- One of four legs of a 27 kg spraying drone. It leans 20° inward from skid to frame.
- Distances run along the leg from the skid tube's axis. The skid is 19.05 mm thick.
- Top: a socket with a 19.15 mm bore, mouth at 418.9, floor at 448.9, and an M3 cross bolt at 432.9 mm.
- Two-part tees with 19.05 mm seats grip it at the skid and at two rails, 138.3 and 356 mm up.
- The skid tee has 5 mm pegs at 22 mm. The rail tees have 3.2 mm pegs on the rails' axes.
- Bolt and pegs all point across the skid, in the plane of the lean.
- Load: 200 N straight up at the skid on landing.
- Mud, pesticide, rinsing; 480 a year.

Seats and socket ask for a straight 19.05 mm tube, so material, wall and end gaps are what remain to choose. Drawn 6061-T6 tube is stock: it is sawn, cross-drilled and anodised, with no tooling.

The wall is 0.9 mm. Bending peaks in the socket's mouth, at 200 N × 143 mm = 29 N m, or 129 MPa on 222 mm³. The upper rail's peg hole is worse, since it cuts the outermost fibres. There 24 N m acts on 169 mm³, which gives 144 MPa against 240 MPa yield.

The length is 438.9 mm. The lower end stops 10 mm from the skid's axis, just clear of its 9.5 mm radius, and the top reaches the socket's floor.

Holes go right through, so pegs enter from both tee halves. They are 5.2 mm at the skid and 3.4 mm at rails and bolt. The pegs keep the joints from sliding if the clamps relax.

The part in CadQuery (millimetres):

```python
"""Leg. Its lower end lies on z = 0, so the skid's axis is at z = -10."""

import math
import cadquery as cq

SHEET = 1.9
TUBE_D, TUBE_WALL = 19.05, 0.9  # legs, rails, skids and boom
M3_CLEAR = 3.4
ARM_Z = 474
SEAT_H = 23
LOWER_Z = ARM_Z - SEAT_H - SHEET
SKID_Z = 16
SPLAY = 20
LEG_REACH = (LOWER_Z - SKID_Z) / math.cos(math.radians(SPLAY))  # along the leg, from the skid to the plate
BUTT = 10  # a branch tube ends this far from the axis of the tube that it meets
CUP_FLOOR = -12
CUP_BOLT = -28
LEG_L = LEG_REACH + CUP_FLOOR - BUTT
BRANCH_PEG_D, BRANCH_PEG_AT, PEG_PLAY = 5, 22, 0.2  # the tee's peg that keeps a branch tube from pulling out, its distance from the axis of the tube that it meets, and its play
HALF_H = 11.5
TANK_TOP = 362
BEARER_Z = TANK_TOP
TANK_RAIL_Z = BEARER_Z - HALF_H
BOOM_Z = 146

LEG_BOLT = LEG_REACH + CUP_BOLT - BUTT
RAIL_HEIGHTS = [(z - SKID_Z) / math.cos(math.radians(SPLAY)) for z in (BOOM_Z, TANK_RAIL_Z)]  # along the leg

PEG_AT, PEG_HOLE = BRANCH_PEG_AT - BUTT, BRANCH_PEG_D + PEG_PLAY  # from the end of a branch tube


def cross_holes(zs, d=M3_CLEAR):
    return cq.Workplane("YZ").pushPoints([(0, z) for z in zs]).circle(d / 2).extrude(TUBE_D, both=True)


result = (
    cq.Workplane("XY")
    .circle(TUBE_D / 2)
    .circle(TUBE_D / 2 - TUBE_WALL)
    .extrude(LEG_L)
    .cut(cross_holes([PEG_AT], PEG_HOLE))
    .cut(cross_holes([*[s - BUTT for s in RAIL_HEIGHTS], LEG_BOLT]))
)
```
